Join a small upright servo motor to the planetary gearbox below it, inside a dry, closed hood. Heights count from the gearbox's back face. The gearbox has a round body of 66 mm, a 32 mm spigot, 2.5 high, and four M3 threads on a 41 mm circle. Its clamping hub, 28 mm in diameter, reaches from 1.5 to 12.5, with an M4 clamp screw at 7 that lies 10 mm off the axis, sweeps a 31 mm circle with its head and is turned from the side. That opening is closed afterwards by an M10 × 1 plug with a 14 mm collar. The motor has a 60 mm square flange, a 50 mm pilot 2.5 high, and four holes for M5 on a 70 mm circle. Torque is 1 N m at most, and shaft and hub must line up. The line builds 50 a year.

Alignment and access shape this part, since 1 N m is no load. It is dry inside the hood, so bare aluminium 6061-T6 will do, milled from plate.

One 32 mm bore takes the gearbox's spigot and clears the 28 mm hub and, by 0.5 mm, the head of its clamp screw. On the other side a recess of 50 mm, 3 deep, takes the motor's pilot. Both are bored to H7, in one clamping from the motor's side, so that shaft and hub line up. With the ±0.3 mm that is usual for milled sizes, either pilot could sit 0.15 mm off the axis, or not go in at all. The hub ends at 12.5; with 1.5 of clearance and the recess, the adapter becomes 17 mm thick.

The M3 screws go in from the motor's side before the motor does. Their heads are sunk 1 mm below the recess, so the pilot passes over them. The motor's M5 threads sit in the corners, 11.5 deep and blind. The outline follows the motor's 60 mm square, with its corners cut back to an 80 mm circle.

The key's hole enters one side at height 7.5, 10 mm off the axis, and is tapped M10 × 1. Level with the clamp screw, at height 7, the plug's 14 mm collar would reach down to height 0 and touch the rim of the gearbox's body. The hole therefore sits 0.5 mm higher, which keeps the collar 0.5 mm clear of the body; the key still passes.

CAD program (CadQuery, mm):

```python
"""Adapter between gearbox and motor.

z = 0 is the gearbox's output face, and z points down, toward the output.
The gearbox's back face, height 0 in the brief, is at z = -47, and the motor's face, height 17, at z = -64.
"""

import cadquery as cq

LEAD = 0.5  # lead-in chamfer
PITCH = {3: 0.5, 4: 0.7, 5: 0.8, 6: 1, 8: 1.25, 10: 1.5}
CLEAR = {3: 3.4, 4: 4.5, 5: 5.5, 6: 6.6, 8: 9}
COUNTERBORE = {3: 6.5, 5: 10}

back_z, back_pcd, back_bolt = -47, 41, 3
clamp_x = 10
plug = (10, 1, 14, 8)
adapter_bore, motor_z, square, corner_r = 32, -64, 60, 40
motor_pilot, motor_pcd, motor_bolt, motor_depth = 50, 70, 5, 11.5

ADAPTER_RECESS = 3
PLUG_RISE = 0.5  # the plug's hole lies this far above the clamp screw, so that the plug's collar clears the gearbox's body


def core(d, pitch=None):
    return round(d - (pitch or PITCH[d]) + 0.001, 1)


clamp_z = (back_z + motor_z + ADAPTER_RECESS) / 2
adapter_screw_z = motor_z + ADAPTER_RECESS + back_bolt + 1

front = back_z
length = front - motor_z
recess_z = motor_z + ADAPTER_RECESS

motor_outline = (
    cq.Workplane("XY", origin=(0, 0, motor_z))
    .rect(square, square)
    .extrude(length)
    .intersect(cq.Workplane("XY", origin=(0, 0, motor_z)).circle(corner_r).extrude(length))
)

# the motor's recess, H7, and the bore, H7, bored in one clamping with it
bore = (
    cq.Workplane("XZ")
    .polyline([
        (0, motor_z),
        (motor_pilot / 2 + LEAD, motor_z),
        (motor_pilot / 2, motor_z + LEAD),
        (motor_pilot / 2, recess_z),
        (adapter_bore / 2, recess_z),
        (adapter_bore / 2, front - LEAD),
        (adapter_bore / 2 + LEAD, front),
        (0, front),
    ])
    .close()
    .revolve(360, (0, 0), (0, 1))
)

adapter = motor_outline.cut(bore)

# screws into the gearbox's back
adapter = (
    adapter.faces("<Z")
    .workplane(origin=(0, 0, motor_z))
    .polarArray(back_pcd / 2, 0, 360, 4)
    .cboreHole(CLEAR[back_bolt], COUNTERBORE[back_bolt], adapter_screw_z - motor_z)
)

# blind threads for the motor, with their cores drilled three pitches deeper
adapter = (
    adapter.faces("<Z")
    .workplane(origin=(0, 0, motor_z))
    .polarArray(motor_pcd / 2, 45, 360, 4)
    .cboreHole(core(motor_bolt), motor_bolt, motor_depth, depth=motor_depth + 3 * PITCH[motor_bolt])
)

# the key reaches the clamping hub here
adapter = (
    adapter.faces(">Y")
    .workplane(origin=(clamp_x, square / 2, clamp_z - PLUG_RISE))
    .cboreHole(core(*plug[:2]), plug[0], plug[3] + 2 if False else plug[3] + 2, depth=square / 2)
)

result = adapter
```
